- A harness of thirteen cables, 71 mm across, climbs through the hollow base joint of a robot and twists by ±170°. Keep it off the spinning parts, and keep the joint's grease off it.
- Heights are from the machined deck of the base.
- Deck: bore 100 mm, 18 mm deep below the face; four M6 threads on a 124 mm circle, 10 mm deep.
- Reducer: its underside begins 18 mm above the deck. Its input sleeve, bore 106 mm, spins round this piece at about 630 rpm up to 194 mm.
- Turret: carries a 100 x 120 x 10 shaft seal from 197 to 207 mm, turning at 18 rpm; its hub ends at 213 mm.
- Loads: cable rubbing and seal friction only.
- Quantity: 400 a year.

Three diameters settle this piece: a 71 mm bundle inside, a 100 mm seal outside, and a 106 mm sleeve spinning round it. A tube of 100 x 88 mm leaves 3 mm to the sleeve and 8.5 mm round the bundle. Its 6 mm wall is ample for rubbing cables.

I turn it from S355 hollow bar. The bore touches only cables, so between its rounded ends it stays as supplied and saves a long boring cut. Blackening protects the outside below the seal's land.

The foot has a 140 mm flange, 8 mm thick. With 6 mm screw heads it stands 14 mm high and stays 4 mm below the reducer. Under the flange a spigot with 0.04 mm of play centres the tube over 16 mm, and an O-ring in its groove stops grease from seeping into the cable room.

The tube ends 216 mm above the deck, 3 mm past the turret's hub, so the cables meet its fixed rim and not the turning one.

S355 has about 160 HB, and the seal's lip wants at least 45 HRC, some 420 HB, on a ground surface. So the outside is hard-chromed above 195 mm, and plunge-ground there to 100 mm and Ra 0.2 to 0.8, without spiral marks. I first turn it to 99.9 mm there, which leaves 0.05 mm of chrome.

The top 7.5 mm taper down to 94.5 mm. A 0.6 mm chamfer would narrow the top only to 98.8 mm, and the lip could fold when the turret is lowered over it. The taper starts at 208.5 mm, clear of the seal, and its lower edge is polished smooth for the lip. Both ends of the bore are rounded to a 2 mm radius, because a small chamfer would leave edges that chafe the cables. At the top the taper leaves 3.25 mm of wall for that radius.

CAD program (CadQuery, mm):

```python
"""Guard tube. z = 0 is the underside of the base; the deck, from which the brief gives its heights, is at z = 110."""

import cadquery as cq

LEAD = 0.6
PLAY = 0.04
DECK_TOP = 110
DECK_BOSS = 92
GUARD_D, GUARD_BORE, GUARD_FLANGE, GUARD_TOP = 100, 88, 140, 326  # above z = 305 the outside is hard-chromed and plunge-ground for the seal
TAPER, BORE_EDGE = (94.5, 7.5), 2  # the taper (end diameter, length) opens the seal's lip; the cables rub on the bore's rounded ends
HOLE_PCD, HOLE_COUNT, HOLE_D = 124, 4, 6.6
FLANGE_T = 8

bottom = DECK_BOSS + 2
flange_top = DECK_TOP + FLANGE_T
pilot_r = (GUARD_D - PLAY) / 2
flange_r = GUARD_FLANGE / 2

# the taper takes the place of the chamfer at the top
outside = [
    (pilot_r - LEAD, bottom),
    (pilot_r, bottom + LEAD),
    (pilot_r, DECK_TOP),
    (flange_r - LEAD, DECK_TOP),
    (flange_r, DECK_TOP + LEAD),
    (flange_r, flange_top - LEAD),
    (flange_r - LEAD, flange_top),
    (GUARD_D / 2, flange_top),
    (GUARD_D / 2, GUARD_TOP - TAPER[1]),
    (TAPER[0] / 2, GUARD_TOP),
]
inside = [(GUARD_BORE / 2, GUARD_TOP), (GUARD_BORE / 2, bottom)]

piece = (
    cq.Workplane("XZ")
    .polyline(outside + inside)
    .close()
    .revolve(360, (0, 0, 0), (0, 1, 0))
    .edges(cq.selectors.RadiusNthSelector(0))
    .fillet(BORE_EDGE)
)

# The groove round the pilot for an O-ring (bore, cord), a quarter shallower than the cord
seal, seal_z = (96, 2), DECK_TOP - 8
groove_d = seal[0] + seal[1] / 2
groove_w = 2 * seal[1] * 0.675
groove = (
    cq.Workplane("XY", origin=(0, 0, seal_z - groove_w / 2))
    .circle(groove_d / 2 + 4)
    .circle(groove_d / 2)
    .extrude(groove_w)
)

holes = (
    cq.Workplane("XY", origin=(0, 0, DECK_TOP - 3))
    .polarArray(HOLE_PCD / 2, 45, 360, HOLE_COUNT)
    .circle(HOLE_D / 2)
    .extrude(FLANGE_T + 6)
)

result = piece.cut(groove).cut(holes)
```
